- Closes the top of a kitchen scale's case. Datum: its top face, midway between two legs that pass through it; y runs to the rear.
- Legs: 6 mm round, at x ±38, y 0. They move up and down and drift 0.5 mm forward. They are fitted from above, through the cover; their lower ends are flattened to 2.4 x 11.8 mm, the width along y.
- Housing below: 100 mm wide outside. Its front leans back 26° and would meet the datum height at y -26. Its upper edge ends 1.8 mm below the datum.
- The housing arrives from the front with that edge 4.5 mm down, then is pushed up.
- Back panel: meets the top at y 43.
- Frame: flat underneath, with tapped M2.5 holes at x ±26.5, y 6.5.
- Zero knob: 8.5 mm foot standing on the cover at y 6.5, on a 3 mm screw, pulled down with about 70 N.
- Wiped with a damp cloth.
- 50,000 a year.

The cover is seen and wiped, so I use bright 430 stainless, 0.6 mm thick, from a progressive die. The knob's pull isn't a bending load, because the frame lies directly beneath.

The side rims hang 5 mm below the top face, overlap the housing and clear it by 0.1 mm a side. The front lip follows the 26° slope. It ends about 4.1 mm down, because the housing must pass under it with its edge at 4.5 mm before being pushed up. A lip as deep as the side rims would block it.

The leg holes are 14 mm square, leaving 4 mm round each leg for drift and sway. The flattened ends pass through with 1.1 mm to spare at front and rear, so the holes can't shrink to suit the round legs alone. The screw hole is 3.2 mm and the two fixing holes are 2.9 mm. Two hollow beads, 1 mm high, cross the face.

CAD program (OpenSCAD, mm):

```openscad
// Top cover. Origin: on its top face, between the legs.

$fn = 96;

SKIN = 0.6;
CASE_W = 100;
TOP_Z = 170;
TOP_FRONT = -26;
BACK_Y = 43;
LEAN = 26; // the housing's front leans back
COVER_RIM = 5;
COVER_R = 1.2;
BEADS = [[-0.5, 48], [21, 36]]; // y and length of each
BEAD_W = 1.5;
BEAD_H = 1;
LEG_HOLE = 14; // square, 4 clear of the leg all round
TOP_SCREW_X = 26.5;
TOP_CLEAR = 2.9;
LEG_X = 38;
KNOB_Y = 6.5;
KNOB_BORE = 3.2;
eps = 0.01;

// Where the plane that lies n out of the housing's front crosses the height z.
function front_y(z, n = 0) = TOP_FRONT - (TOP_Z - z) * tan(LEAN) - n / cos(LEAN);

// Points from angle a to angle b on a circle round c.
function arc(c, r, a, b, steps = 16) =
    [for (i = [0:steps]) let (t = a + (b - a) * i / steps) c + r * [cos(t), sin(t)]];

x = (CASE_W + SKIN) / 2 + 0.1;
front = front_y(TOP_Z - SKIN / 2, SKIN / 2 + 0.1);

// Rectangle with its two upper corners rounded.
module round_top(width, top, bottom, r) {
    hull() {
        for (side = [-1, 1])
            translate([side * (width / 2 - r), top - r])
                circle(r);
        translate([-width / 2, bottom])
            square([width, 1]);
    }
}

// top sheet with its two side rims
module sheet() {
    depth = BACK_Y - front - 1.5;
    translate([0, BACK_Y, 0])
        rotate([90, 0, 0])
            linear_extrude(depth)
                difference() {
                    round_top(2 * x + SKIN, 0, -COVER_RIM, COVER_R + SKIN);
                    round_top(2 * x - SKIN, -SKIN, -COVER_RIM - eps, COVER_R);
                }
}

// leaning front rim, its lower edge square to the sheet
module front_rim() {
    rim_y = front_y(TOP_Z - COVER_RIM + 1, SKIN / 2 + 0.1);
    rim_z = 1 - COVER_RIM;
    dy = SKIN / 2 * cos(LEAN);
    dz = SKIN / 2 * sin(LEAN);
    r = COVER_R + SKIN;
    bend = [front_y(TOP_Z - r, SKIN + 0.1 - r), -r]; // centre of both corner radii
    rotate([90, 0, 90])
        linear_extrude(2 * (x - COVER_R - SKIN), center = true)
            polygon(concat(
                [[rim_y - dy, rim_z + dz]],
                arc(bend, r, 180 - LEAN, 90),
                [[0, 0], [0, -SKIN]],
                arc(bend, COVER_R, 90, 180 - LEAN),
                [[rim_y + dy, rim_z - dz]]
            ));
}

// Beads with 45 degree flanks, which run on by eps below z = 0.
module beads() {
    for (bead = BEADS)
        hull()
            for (side = [-1, 1])
                translate([side * (bead[1] - BEAD_W) / 2, bead[0], -eps])
                    cylinder(h = BEAD_H + eps, r1 = BEAD_W / 2 + BEAD_H + eps, r2 = BEAD_W / 2);
}

module leg_holes() {
    for (side = [-1, 1])
        translate([side * LEG_X, 0])
            offset(r = 2) offset(delta = -2)
                square(LEG_HOLE, center = true);
}

module knob_hole() {
    translate([0, KNOB_Y])
        circle(d = KNOB_BORE);
}

module screw_holes() {
    for (side = [-1, 1])
        translate([side * TOP_SCREW_X, KNOB_Y])
            circle(d = TOP_CLEAR);
}

module cover() {
    difference() {
        union() {
            sheet();
            front_rim();
            beads();
        }
        translate([0, 0, -SKIN])
            beads();
        translate([0, 0, -SKIN - eps])
            linear_extrude(SKIN + 2 * eps) {
                leg_holes();
                knob_hole();
                screw_holes();
            }
    }
}

cover();
```
